Between flights a small drone's camera lens needs a cover that a child can pull off and push on, and that stays put in a bag.

Distances in mm, back from the lens's front rim:
- The lens barrel is 9.8 in diameter, cylindrical from 0.3 to 3.8; behind 4.2 it narrows to 8.
- The glass lies 0.15 behind the rim and must not be touched.
- The camera's hood leaves a space 12 across round the barrel.
- Barrel diameters vary a little from lens to lens.
- No scratching, no tools, and hundreds of uses.
- 50,000 a year.

A full round bore would be either loose or stiff as barrels vary. Three short flats give a gentler grip, since the wall between them can spring.

The cap is moulded in polypropylene, which bends many times without cracking and is soft on the lens. The bore is 10.0 mm, and the flats stand on a 9.7 mm circle, so each bites 0.05 mm into a 9.8 mm barrel. They stop about 1.5 mm short of the closed end, where the wall would be too stiff to give. A ramp there lets the cap strip off its core without a moving tool part. The mouth flares, to find the barrel.

Walls are 0.8 mm and the outside is 11.7 mm at most, which fits the hood. It is 3.7 mm deep inside and stops flat on the rim, clear of the glass. The front has a low raised edge.

The part in CadQuery (millimetres):

```python
"""Lens cap."""

import cadquery as cq

CAP_D, CAP_H, CAP_WALL = 11.6, 4.5, 0.8
CAP_RIM_W, CAP_RIM_H = 0.7, 0.2
CAP_BORE, CAP_GRIP, CAP_FREE = 10, 9.7, 1.5  # three flats grip the lens; they end short of the closed end, so that the wall springs


def turned(points):
    """A body of revolution about z from its half section [(r, z), ...]."""
    return cq.Workplane("XZ").polyline(points).close().revolve(360, (0, 0, 0), (0, 1, 0))


depth, r, flat = CAP_H - CAP_WALL, CAP_BORE / 2, CAP_GRIP / 2
top = CAP_WALL + CAP_RIM_H

body = (
    turned([(0, -depth), (CAP_D / 2 + 0.05, -depth), (CAP_D / 2 - 0.03, top), (0, top)])
    .faces(">Z").edges().fillet(0.4)
)
recess = turned([(0, CAP_WALL), (CAP_D / 2 - CAP_RIM_W - CAP_RIM_H, CAP_WALL), (CAP_D / 2 - CAP_RIM_W, top), (0, top)])

rounded = cq.Workplane("XY").circle(r + 0.15).extrude(-depth).faces(">Z").edges().fillet(0.6)
cavity = (
    cq.Workplane("XY").circle(r).extrude(-depth)
    .intersect(cq.Workplane("XY").polygon(3, 4 * flat).extrude(-depth))
    .union(turned([(0, 0), (r, 0), (r, 0.3 - CAP_FREE), (flat - 0.05, -CAP_FREE - 0.1), (0, -CAP_FREE - 0.1)]))  # a ramp, over which the cap strips off its core
    .union(turned([(0, 1 - depth), (flat - 0.1, 1 - depth), (r + 0.1, -depth), (0, -depth)]))  # lead-in
    .intersect(rounded)
)

result = body.cut(recess).cut(cavity)
```
